We need the load plate for a robot that carries racks. It turns with the rack on a slewing ring while the robot steers underneath.

The datum is the ring's axis and its top face. That face runs from 362 to 410 mm across, with twelve M10 threads on a 390 mm circle from 0 degrees, and two 8 mm dowels on the same circle at 15 and 195 degrees. A rack rests on two flat rails, 400 mm before and behind the axis, and one rail may carry 6.1 kN at rest. A fixed camera looks up through the middle from a well 178 mm square with 16 mm corners. Cover screws underneath lie at radii of 372 and 377 mm and must be reached with the plate in place.

A 2 mm mat goes on top. The body below is 1150 x 820 mm, and the plate must stay inside it while the two are in line. Two lifting eyes are wanted. 1,500 a year.

The rails lie far outside the ring, so the plate works as a cantilever: 6.1 kN x 195 mm over a section 770 mm wide. At 12.7 mm thick that averages 58 MPa, with more near the ring's crown. 6061-T6 plate bears this, and steel of the same thickness would weigh almost three times as much. The shape is flat, so it is cut and milled from plate without any tooling.

It measures 1030 x 770 mm, with bowed ends and round corners. In line with the body it stays inside. As it turns, its corners reach 545 mm from the axis, up to 135 mm beyond the body's sides, so that room must be kept free of people and objects. The 264 mm opening clears the corners of the camera's well at every angle.

The screws' counterbores are 20 mm wide and 5 mm deep, so the heads stay below the mat's face. One dowel has a round hole and the other a slot, which forgives small pitch errors.

A window of 116 x 66 mm, centred at 390 mm, can be turned over each cover screw. Two M12 threads take the eyes. The lower edges are broken by 0.5 mm for the hands.

The part in FreeCAD (millimetres):

```python
"""Deck."""

import FreeCAD as App
import Part
from FreeCAD import Vector
from math import atan2, cos, degrees, radians, sin, sqrt

SIDES = (1, -1)
DECK_PLAN = (385, 515, 740, 140)
DECK_T = 12.7
DECK_OPENING, DECK_PCD, DECK_SCREWS, DECK_COUNTERBORE, DECK_SINK = 264, 390, 12, 20, 5
DECK_WINDOW, DECK_WINDOW_Y = (116, 66), 390
EDGE_BREAK = 0.5  # on cut edges that a hand meets
DECK_EYES = [(s * 221, s * 278) for s in SIDES]  # M12, for lifting eyes


def polar(radius, angle, centre=(0, 0)):
    return centre[0] + radius * cos(radians(angle)), centre[1] + radius * sin(radians(angle))


def circle_of(diameter, count, first=0):
    return [polar(diameter / 2, first + 360 * k / count) for k in range(count)]


def corner_centre(sizes):
    half, apex, bow, corner = sizes
    return half - corner, apex - bow + sqrt((bow - corner) ** 2 - (half - corner) ** 2)


def plan(sizes):
    """Straight sides, bowed ends and round corners."""
    half, apex, bow, corner = sizes
    x, y = corner_centre(sizes)
    tx, ty = x * bow / (bow - corner), apex - bow + (y - apex + bow) * bow / (bow - corner)
    mx, my = polar(corner, degrees(atan2(ty - y, tx - x)) / 2, (x, y))
    edges = []
    for s in SIDES:
        edges += [
            Part.LineSegment(Vector(s * half, -s * y, 0), Vector(s * half, s * y, 0)).toShape(),
            Part.Arc(Vector(s * half, s * y, 0), Vector(s * mx, s * my, 0), Vector(s * tx, s * ty, 0)).toShape(),
            Part.Arc(Vector(s * tx, s * ty, 0), Vector(0, s * apex, 0), Vector(-s * tx, s * ty, 0)).toShape(),
            Part.Arc(Vector(-s * tx, s * ty, 0), Vector(-s * mx, s * my, 0), Vector(-s * half, s * y, 0)).toShape(),
        ]
    return Part.Face(Part.Wire(edges))


M5_CLEAR = 5.5
CLEAR = {3: 3.4, 4: 4.5, 5: M5_CLEAR, 6: 6.6, 8: 9, 10: 11}
LEAD_IN = 0.5
DOWEL_SLOT = (2, 0.1)  # the second dowel of a pair stands in a slot that points at the first: its room along and across


def bore(d, depth):
    """A fitting bore from z = 0 down, with a lead-in."""
    r = d / 2
    body = Part.makeCylinder(r, depth - LEAD_IN, Vector(0, 0, -depth))
    return body.fuse(Part.makeCone(r, r + LEAD_IN + 0.5, LEAD_IN + 0.5, Vector(0, 0, -LEAD_IN)))


def dowel_slot(d):
    """Its length lies along X."""
    r = (d + DOWEL_SLOT[1]) / 2
    x = (d + DOWEL_SLOT[0]) / 2 - r
    return Part.Face(Part.Wire([
        Part.LineSegment(Vector(-x, -r, 0), Vector(x, -r, 0)).toShape(),
        Part.Arc(Vector(x, -r, 0), Vector(x + r, 0, 0), Vector(x, r, 0)).toShape(),
        Part.LineSegment(Vector(x, r, 0), Vector(-x, r, 0)).toShape(),
        Part.Arc(Vector(-x, r, 0), Vector(-x - r, 0, 0), Vector(-x, -r, 0)).toShape(),
    ]))


DECK_DOWEL_ANGLE = 15
DECK_DOWELS = circle_of(DECK_PCD, 2, DECK_DOWEL_ANGLE)


def through(radius, x, y):
    return Part.makeCylinder(radius, DECK_T + 2, Vector(x, y, -1))


def deck_window():
    width, height = DECK_WINDOW
    box = Part.makeBox(width, height, DECK_T + 2, Vector(-width / 2, DECK_WINDOW_Y - height / 2, -1))
    return box.makeFillet(5, [e for e in box.Edges if e.BoundBox.ZLength > 1])


def deck_slot():  # under the mat
    slot = dowel_slot(8).extrude(Vector(0, 0, DECK_T + 2))
    slot.Placement = App.Placement(Vector(*DECK_DOWELS[1], -1), App.Rotation(Vector(0, 0, 1), DECK_DOWEL_ANGLE))
    return slot


def make_deck():
    deck = plan(DECK_PLAN).extrude(Vector(0, 0, DECK_T))
    deck = deck.cut(through(DECK_OPENING / 2, 0, 0)).cut(deck_window())
    deck = deck.makeChamfer(EDGE_BREAK, [e for e in deck.Edges if e.CenterOfMass.z < 1e-4])
    for x, y in circle_of(DECK_PCD, DECK_SCREWS):
        deck = deck.cut(bore(DECK_COUNTERBORE, DECK_SINK).translated(Vector(x, y, DECK_T)))
        deck = deck.cut(through(CLEAR[10] / 2, x, y))
    for x, y in DECK_EYES:
        deck = deck.cut(through(6, x, y))
        deck = deck.cut(Part.makeCone(6, 6 + 2 * EDGE_BREAK, 2 * EDGE_BREAK, Vector(x, y, DECK_T - EDGE_BREAK)))
    deck = deck.cut(through(4, *DECK_DOWELS[0]))
    return deck.cut(deck_slot())


result = make_deck()
Part.show(result)
```
